The tilt motor of a camera gimbal needs an output piece that a clamp for 25 mm tube can grip. Measured from the motor's turning face, which is 39 mm across with four M3 threads 5 mm deep on a 32 mm circle, the clamp is 6 mm wide and centred 7.5 mm out. The clamp is 38 mm across and would foul anything standing more than 4.5 mm off the motor's face outside the 25 mm grip. Along its 38 mm side it is screwed to a flat link 9.5 mm wide, centred on the clamp, which starts 15 mm from the grip's axis; the link's near edge is thus only 2.75 mm off the motor's face. It squeezes with 1,340 N; the motor gives 0.8 N m at its peak, and the cradle's share in a hard landing is 20 N. Forty a year.

Screw heads and clamp compete for the same few millimetres, and that sets the flange. At 2.5 mm thick, with 1.65 mm button heads on it, the stack ends 4.15 mm out, 0.35 mm short of the clamp. An M3 x 6 screw then has 3.5 mm in the motor's thread. The heads also pass the 25 mm barrel by 0.65 mm. The link is tighter still: its edge passes 0.25 mm over the flange, so the flange can't grow, and the heads stand too high to go under it. With the four screws at 45 degrees to the link they stop 0.8 mm short of it, so it must be clamped within 4 degrees of that.

The barrel ends 14 mm out, beyond the clamp's far side at 10.5 mm. An 18 mm bore right through leaves a 3.5 mm wall for the squeeze and takes out nearly 10 g.

The piece is round, so it is turned from 6061 bar, which keeps barrel and flange true to each other. The four 3.2 mm holes are drilled in a jig, and it is anodised black.

CAD program (CadQuery, mm):

```python
"""Tilt hub."""

import math
import cadquery as cq

TUBE_D = 25
TUBE_R = TUBE_D / 2
M3_FREE = 3.2
LEAD_IN = 0.4
GM_HUB_D = 39
GM_PCD = 32
HUB_FLANGE_T, TILT_HUB_L, TILT_HUB_BORE = 2.5, 14, 18


def polar(r, angle, across=0):
    """The point r out along a direction, and so far to its left."""
    c, s = math.cos(math.radians(angle)), math.sin(math.radians(angle))
    return (r * c - across * s, r * s + across * c)


def bolt_circle(d, count=4, start=45):
    return [polar(d / 2, start + 360 * k / count) for k in range(count)]


GM_SCREWS = bolt_circle(GM_PCD)


bore = TILT_HUB_BORE / 2
hub = (
    cq.Workplane("XZ")
    .polyline([(bore, 0), (GM_HUB_D / 2, 0), (GM_HUB_D / 2, HUB_FLANGE_T), (TUBE_R, HUB_FLANGE_T), (TUBE_R, TILT_HUB_L - LEAD_IN),
               (TUBE_R - LEAD_IN, TILT_HUB_L), (bore, TILT_HUB_L)])
    .close()
    .revolve(360, (0, 0, 0), (0, 1, 0))
)
screw_holes = cq.Workplane("XY").pushPoints(GM_SCREWS).circle(M3_FREE / 2).extrude(TILT_HUB_L)

result = hub.cut(screw_holes)
```
